Design the output gear of a toy ball's drive. It also carries a separate hub with the tyre. Distances are along the axle, from the ball's middle plane.

- It turns on a fixed 1.5 mm steel axle and leans inward on a boss, 3.7 mm across, at 7.15.
- It is driven by an acetal pinion: 9 teeth, module 0.3, shift +0.4, 20°, between 6.85 and 8.45, axis 6.71 mm away. Ratio 4:1.
- On the pinion's axis turns a larger gear, 9.3 mm across. Its face lies at 6.95 at most, behind this part.
- A cover encloses the teeth. Its inner face is at 8.8, and at 8.6 by the lowest teeth. Its opening is 8.3 mm across.
- The hub is pressed on last, through that opening. It sits from 9.0 to 12.6, and its socket is a hexagon of 3.37 mm across flats.
- Torque is 0.5 mN·m running and 2.7 stalled, at 1,265 rpm.
- 400,000 a year.

The gear must stay under the cover while its drive reaches out, so one nylon moulding combines a toothed disc, a shoulder and a hexagonal spigot. Nylon pairs well with the acetal pinion and runs on the steel axle with 0.1 mm of play in a 1.6 mm bore.

The disc has 36 teeth and runs from 7.2 to 8.4. That clears the gear behind by at least 0.2 mm and the cover by about 0.2 mm at its closest. The teeth are thinned by 0.09 mm for backlash, part of which the nylon takes up as it swells in damp air.

A 5.2 mm shoulder ends at 9.0 and stops the hub. Beyond it, the hexagon is 3.4 mm across flats, 0.03 mm over its socket. It carries the torque by shape and keeps 0.9 mm of wall round the bore. A chamfer starts the hub.

The mould's gate needs a place on the back, where another gear passes. It therefore lies in a sink 0.35 mm deep, between the boss and the teeth.

The model, in build123d:

```python
"""Wheel. The output gear; its hexagon reaches out through the cover.
Its origin lies on the axle's line in the disc's inner face, 7.2 from the ball's middle plane; Z points outward."""

import math
from build123d import *

LEAD_IN = 0.3
PINION_TEETH, GEAR_TEETH = 9, 36
FAST_MODULE, SLOW_MODULE = 0.25, 0.3
PRESSURE_ANGLE, SHIFT, DEDENDUM = 20, 0.4, 1.35
BACKLASH = {FAST_MODULE: 0.06, SLOW_MODULE: 0.09}  # damp air swells the nylon wheel, which takes 0.03 of its share
FACE = 1.2
SLOW_Y = 7.2
RELIEF_DEPTH = 0.35
AXLE_D = 1.5
RUNNING = 0.1


def polar(radius, degrees):
    return Vector(radius, 0).rotate(Axis.Z, degrees)


TYRE_Y = 10.2
TYRE_W = 2.4
HUB_Y, SHOULDER_D, SPIGOT_AF = 9, 5.2, 3.4  # the hub is pressed over a hexagon, up to the wheel's shoulder
GATE_AT, GATE_SINK_D = 3, 2.2  # the wheel's gate lies in a sink, so that its vestige passes the cluster gear's teeth


def led_hole(d, depth, lead_in=LEAD_IN):
    """A bore down from the origin, with a lead-in at its mouth."""
    with BuildPart() as bore:
        with BuildSketch(Plane.XZ):
            Polygon((0, 0), (0, -depth), (d / 2, -depth), (d / 2, -lead_in), (d / 2 + lead_in / 2, 0), align=None)
        revolve(axis=Axis.Z)
    return bore.part


FLIP = Rot(180, 0, 0)
UP = (Align.CENTER, Align.CENTER, Align.MIN)


def spur_outline(module, teeth):
    """Involute teeth, one of them on +X. Pinions are shifted out, wheels in and thinned by the backlash."""
    small = teeth == PINION_TEETH
    shift, angle = SHIFT if small else -SHIFT, math.radians(PRESSURE_ANGLE)
    pitch = module * teeth / 2
    base, root = pitch * math.cos(angle), pitch + module * (shift - DEDENDUM)
    tip = pitch + module * (shift + (0.9 if small else 1))
    thick = module * (math.pi / 2 + 2 * shift * math.tan(angle)) - (0 if small else BACKLASH[module])

    def half_angle(r):
        roll = math.acos(base / max(r, base))
        return math.degrees(thick / (2 * pitch) + math.tan(angle) - angle - math.tan(roll) + roll)

    flank = [max(base, root), (max(base, root) + tip) / 2, tip]
    with BuildSketch() as outline:
        with BuildLine():
            for k in range(teeth):
                turn, step = k * 360 / teeth, 360 / teeth
                for way in (-1, 1):
                    ThreePointArc(*(polar(r, turn + way * half_angle(r)) for r in flank))
                Line(polar(tip, turn - half_angle(tip)), polar(tip, turn + half_angle(tip)))
                foot = [polar(flank[0], turn + half_angle(root)), polar(flank[0], turn + step - half_angle(root))]
                ThreePointArc(foot[0], polar(min(root, flank[0] - module / 10), turn + step / 2), foot[1])
        make_face()
    return outline.sketch


shoulder, length = HUB_Y - SLOW_Y, TYRE_Y + TYRE_W - SLOW_Y
with BuildPart() as wheel:
    extrude(spur_outline(SLOW_MODULE, GEAR_TEETH), FACE)
    Cylinder(SHOULDER_D / 2, shoulder, align=UP)
    with BuildSketch(Plane.XY.offset(shoulder)):
        RegularPolygon(SPIGOT_AF / 2, 6, major_radius=False)
    extrude(amount=length - shoulder)
    chamfer(wheel.edges().group_by(Axis.Z)[-1], LEAD_IN)
    add(FLIP * led_hole(AXLE_D + RUNNING, length), mode=Mode.SUBTRACT)
    with Locations((GATE_AT, 0)):
        Cone(GATE_SINK_D / 2, GATE_SINK_D / 2 - LEAD_IN, RELIEF_DEPTH, align=UP, mode=Mode.SUBTRACT)

result = wheel.part
```
